- Leads water-glycol, at −20 to 20 °C, from a small open tank into the hose to its pump. The flow is up to 6 L/min on the suction side; no bore under 7 mm.
- Tank wall: 304 sheet 1.2 mm thick, with a hole of 10.2 mm. The joint must stay tight for life. The wall's outer face is the datum.
- Hose: silicone, 10 mm bore, held by an ear clip; it needs a lap of 16 mm.
- Pump: the tip of its inlet tail lies on the same axis, 39.8 mm from the datum. At least 15 mm of hose must stay free between the two tips, to take up misalignment and shaking.
- One per machine, 1,500 machines a year.

Short length decides this part. The hose tail needs 18 mm, and I add only 2 mm of shank, so the stub ends 20 mm from the wall. That leaves 19.8 mm of free hose before the pump.

It is turned from 304 bar, the tank's own material, and welded in. A spigot 10 mm across and 1.2 long centres it in the hole and ends level with the inside of the tank. The 12 mm shank forms a shoulder against the outer face, where the weld runs.

The tail is 10 mm across with a single barb of 11, enough to hold the hose behind its clip, and narrows to 9.4 at the tip so that the hose starts easily.

The bore is 7.5 mm. At 6 L/min the liquid moves at 100 cm³/s / 0.44 cm² = 2.3 m/s, a velocity head of under 0.03 bar.

The part in CadQuery (millimetres):

```python
"""Outlet stub."""

import cadquery as cq

T = 1.2  # the tank's wall
HOSE_BORE = 10
BARB_L = 18
BARB_BORE = 7.5
OUTLET_STUB_L = 20
BOSS_D = 12
SPIGOT_D = 10


def barb(root, way):
    """The profile of a tail for a hose of 10 bore, from its root to its tip."""
    r, tip = HOSE_BORE / 2, root + way * BARB_L
    return [(r, root), (r, tip - way * 6), (r + 0.5, tip - way * 5), (r + 0.5, tip - way * 4), (r - 0.3, tip), (BARB_BORE / 2, tip)]


SPIGOT = [(SPIGOT_D / 2 - 0.3, -T), (SPIGOT_D / 2, 0.3 - T), (SPIGOT_D / 2, 0)]  # locates a boss in the tank's back for welding
length = OUTLET_STUB_L

stub = (
    cq.Workplane("XZ")
    .polyline([(BARB_BORE / 2, -T), *SPIGOT, (BOSS_D / 2, 0), (BOSS_D / 2, length - BARB_L), *barb(length - BARB_L, 1)])
    .close()
    .revolve(360, (0, 0), (0, 1))
)

result = stub
```
